An industrial shock absorber stops the mechanism of a circuit breaker each time it opens, and this part holds it to the frame. The absorber stands upright, with an M25 × 1.5 body thread and a lock nut 32 mm across flats on top. Measured from its axis, the frame's two parallel steel walls are 36.5 mm to the left and 119.5 mm to the right. A striker hits it from below with 50 J, which it takes up over 23 mm. The part must stay put for 10,000 blows, indoors. We need 1,500 a year.

50 J over 23 mm is about 2.2 kN upward, so the part is a short beam between the two walls. I make it from 15 mm mild steel, laser-cut, tapped M25 × 1.5 and welded to both walls, where no screw can work loose under the blows.

It is 156 mm long, to fill the bay. The load sits close to the left wall, so the plate is widest there: 46 mm round the thread, tapering to 24 mm at the left end and 18 mm at the right. With its ends taken as free to turn, the bending moment at the thread is 2200 × 36.5 × 119.5/156 = 61 N m. The 21 mm of steel left beside the hole then sees about 78 MPa, which S235 bears with room for shock. The lock nut bears on the plain top face.

The part in FreeCAD (millimetres):

```python
"""Buffer block."""

import FreeCAD as App
import Part
from FreeCAD import Vector

WALL = 4
CASE_HALF = 294
INSIDE = CASE_HALF - WALL
OUTER_X = 130
FLY_X = -253.5
BUFFER_BLOCK_T = 15
BUFFER_BLOCK_R = 23

DAMPER_D = 25  # body thread

left, right, r = -INSIDE - FLY_X, -OUTER_X - WALL - FLY_X, BUFFER_BLOCK_R
side = [(left, 12), (-12, r), (12, r), (right, 9)]

points = [Vector(x, -y, 0) for x, y in side] + [Vector(x, y, 0) for x, y in side[::-1]]
blank = Part.Face(Part.makePolygon(points + points[:1]))
block = blank.extrude(Vector(0, 0, BUFFER_BLOCK_T))

# the four upright edges at x = -12 and x = 12
corners = [e for e in block.Edges if abs(abs(e.CenterOfMass.x) - 12) < 1e-4]
block = block.makeFillet(r, corners)

result = block.cut(Part.makeCylinder(DAMPER_D / 2, BUFFER_BLOCK_T))
Part.show(result)
```
